Each folding arm of a small drone has to click into place, open and folded. Your part is the moving half of that click; we need 120,000 a year.

Measure x from the arm's pivot, negative toward the body, and heights from the ground. A 1.6 mm peg stands at x −15, and a rib supports the part up to x −12.5, at z 28.85. The roof's rib closes down to z 30.05 at x −18.8 to −17.6. Guides stand at y ±3.9 between x −9 and −6.5. A post 5.6 mm across fills the pivot.

A nylon plate turns above, underside at z 30.3. Its radial notches run from 2.9 mm out to the plate's edge, at least 4.2 mm out, 0.55 mm deep, 1.6 mm wide at the mouth, with 45° flanks. A steel leaf below pushes up with 9 N at x −3.9 and stiffens by 17 N/mm.

The arm should hold against 147 mN m, yet fold by hand for years. In a notch the part may not stay strained.

For a part that slides on nylon and bends at every fold, acetal is the choice: low friction, and it springs back. It is moulded as a flat tongue, 1.2 mm thick and 7.6 mm wide, which leaves 0.1 mm to each guide.

A radial ridge stands at its tip, 3.1 to 4.3 mm from the pivot. It reaches 0.5 mm into the notch, with a 0.6 mm crest and 45° flanks. The tongue narrows toward the ridge.

To pass the crest, the tip drops 0.5 mm over a free length of 8.8 mm. Strain is about 1.5 × 1.2 × 0.5 / 8.8² = 1.2 %, which acetal bears. In the notch the tongue lies flat, so it does not creep; the steel leaf supplies the lasting force.

With leaf and tongue at about 21 N on the crest, friction left out, the arm lets go at 21 × 3.7 = 78 mN m. Friction on the flanks and guides has to supply the rest, so the 147 mN m must be tested.

The part in OpenSCAD (millimetres):

```openscad
// Detent spring. A tongue whose ridge clicks into the arm's nylon plate, open and folded.

$fn = 96;
eps = 0.01;

ARM_Z = [30.3, 38.6];
DETENT_T = 1.2;
DETENT_W = 7.6;
DETENT_Z = 28.85;
DETENT_TIP = 3.1;
DETENT_PEG = 15;
DETENT_END = 18.8;
DETENT_CREST = 0.6;
DETENT_FLANK = 45;
DETENT_RIDGE_L = 1.2;
DETENT_DEPTH = 0.5;  // the tongue lies unstrained in a notch
PEG_D = 1.6;

half = DETENT_W / 2;

// A radial ridge that ends DETENT_DEPTH above the arm's underside.
module detent_ridge() {
    low = DETENT_Z + DETENT_T;
    high = ARM_Z[0] + DETENT_DEPTH;
    y1 = DETENT_CREST / 2;
    y0 = y1 + (high - low) / tan(DETENT_FLANK);

    // the foot is sunk into the tongue
    translate([-DETENT_TIP, 0, 0])
        rotate([90, 0, -90])
            linear_extrude(DETENT_RIDGE_L)
                polygon([
                    [-y0, low - DETENT_T / 2], [y0, low - DETENT_T / 2],
                    [y0, low], [y1, high], [-y1, high], [-y0, low]
                ]);
}

module tongue() {
    translate([0, 0, DETENT_Z])
        linear_extrude(DETENT_T)
            polygon([
                [-DETENT_END, -half], [-6, -half], [-DETENT_TIP, -1.3],
                [-DETENT_TIP, 1.3], [-6, half], [-DETENT_END, half]
            ]);
}

difference() {
    union() {
        tongue();
        detent_ridge();
    }
    translate([-DETENT_PEG, 0, DETENT_Z - eps])
        cylinder(d = PEG_D + 0.2, h = DETENT_T + 2 * eps);
}
```
